Design the bottom of a 17 kg bench instrument. It closes the housing from below and catches drips. Datum: centre of the instrument, bench at z 0, front toward −y.

- Four rubber feet, 12 mm high, are screwed up into M4 threads in a steel floor (underside z 20.5) at x −152 and 102, y −176 and 190.
- The front housing stands on it at z 38, along an arc through (−183, −190), (−25, −213) and (134, −186). Two screws hold it from below, at (−115, −193) and (75, −193).
- Sides are at x ±183, the back at y 225. The steel floor turns up inside it, with its outer face at y 220.5. The front right bay reaches x 191, from y −181 to −92.
- In that bay stand a 42 x 48 bottle, centred at (161, −146), and a syringe over (167, −106). Their drips, which may be water, methanol or acetonitrile, need a hose outlet.
- Under a 20 mm wide drain block, an M8 waste elbow hangs at (−6, −198).

It is wiped with ethanol. We need 800 a year, without costly tools.

A shallow tray with a bowed front and a drip basin is awkward to fold, and 800 a year don't pay for a large injection tool. I cast it in polyurethane and paint it.

- The floor is 4 mm thick, from z 12 to 16. Outside, the walls lean 1.5 mm over their 26 mm height, and the back one 0.5 mm, so that the piece leaves its mould upward.
- The back wall is 3 mm thick, to stand clear of the steel. With 4 mm at the rim, like the other walls, the gap low down would be only 0.24 mm. With 0.25 mm of play at the front housing's screws, a casting 0.5 mm short over 414 mm would jam there. With its inner face 1 mm further back the gap is 1.24 mm, and a casting 1.2 mm short still goes on.
- At each foot an 18 mm boss rises to the steel floor. The screw clamps foot, base and floor solidly, and the weight, about 42 N a foot, passes in compression. The holes are 6 mm for M4, to take up the scatter of casting.
- Two 15 mm posts reach z 38 for the front housing's screws, with their heads sunk inside.
- Two inner walls close off a basin of about 53 x 80 mm under bottle and syringe. Bare, it wouldn't stand its drips: methanol and acetonitrile soften the paint and swell polyurethane. So a polypropylene tray lies in it. I ask for that as a piece of its own, milled from plate: 51.5 x 78.5 mm and 22 mm high, with 2 mm walls and a 10 mm floor, tapped M8 right through at 8 mm from its right and front edges. The bottle stands on that floor, at z 26.
- A second M8 elbow, of polypropylene, drains the tray. Its 12 mm stud, wrapped in PTFE tape, passes an 8.2 mm hole at (178, −168) and grips 8 mm of the tray's floor. Its barb, for 5 mm hose, points to the back, with its axis 6.5 mm above the bench. A nipple cast on the base would swell like the basin, and the mould would need a slide for it.
- Another 8.2 mm hole takes the waste elbow.

The model, in build123d, is of the casting alone, without tray and elbows:

```python
"""Base."""

from build123d import *

HALF, BACK, FRONT, SEAM = 183, 225, -190, -92
FOOT_H = 12
FLOOR = 22
RIM = 38
WALL = 4
SHEET = 1.52
TRAY_X = 191
TRAY_Y = -181
FEET = [(-152, -176), (102, -176), (-152, 190), (102, 190)]
APRON_SCREWS = [(-115, -193), (75, -193)]
DRAIN = (-6, -198)
SPOUT = (178, -168)
CENTRE = (-20, -68)
BAY_R = 150
BAY_RIGHT = CENTRE[0] + BAY_R + WALL
CUT = Mode.SUBTRACT


def block(xs, ys, zs, mode=Mode.ADD):
    with Locations((xs[0], ys[0], zs[0])):
        Box(xs[1] - xs[0], ys[1] - ys[0], zs[1] - zs[0], align=Align.MIN, mode=mode)


def boss(d, z0, z1, at=((0, 0),), on=Plane.XY, mode=Mode.ADD):
    with Locations(*[on.location * Pos(u, v, (z0 + z1) / 2) for u, v in at]):
        Cylinder(d / 2, abs(z1 - z0), mode=mode)


def bore(d, z0, z1, at=((0, 0),), on=Plane.XY):
    boss(d, z0, z1, at, on, CUT)


def arched(arc, *corners):
    """An arc through three points, closed by straight sides."""
    with BuildSketch() as shape:
        with BuildLine():
            ThreePointArc(*arc)
            Polyline(arc[-1], *corners, arc[0])
        make_face()
    return shape.sketch


BOW = [(-HALF, FRONT), (-25, -213), (BAY_RIGHT, FRONT + 4)]

def plan(by, back=0):
    """The outline, drawn in by by; back moves its rear edge out again."""
    bow = [(BOW[0][0] + by, BOW[0][1] + by), *[(x, y + by) for x, y in BOW[1:]]]
    return arched(bow, (BAY_RIGHT + 8, TRAY_Y + by), (TRAY_X - by, TRAY_Y + by), (TRAY_X - by, SEAM - by), (HALF - by, SEAM - by), (HALF - by, BACK - by + back), (by - HALF, BACK - by + back))

bottom = FOOT_H + WALL
with BuildPart() as base:
    loft([Pos(Z=FOOT_H) * plan(1.5, 1), Pos(Z=RIM) * plan(0)])
    loft([Pos(Z=bottom) * plan(WALL + 0.4, 1), Pos(Z=RIM) * plan(WALL, 1)], mode=CUT)  # back wall of 3, clear of the steel
    block((BAY_RIGHT - WALL, BAY_RIGHT), (FRONT + 6, SEAM - 0.5), (bottom, RIM))  # walls of the drip basin
    block((BAY_RIGHT, HALF - 2), (SEAM - 5, SEAM - 0.5), (bottom, RIM))
    boss(18, bottom, FLOOR - SHEET, FEET)
    bore(6, FOOT_H, FLOOR, FEET)  # wide, for the scatter of the casting
    boss(15, bottom, RIM, APRON_SCREWS)
    bore(4, FOOT_H, RIM, APRON_SCREWS)
    bore(9, FOOT_H, RIM - WALL, APRON_SCREWS)
    bore(8.2, FOOT_H, bottom, [DRAIN, SPOUT])  # for M8 elbows, screwed into drain block and polypropylene tray

result = base.part
```
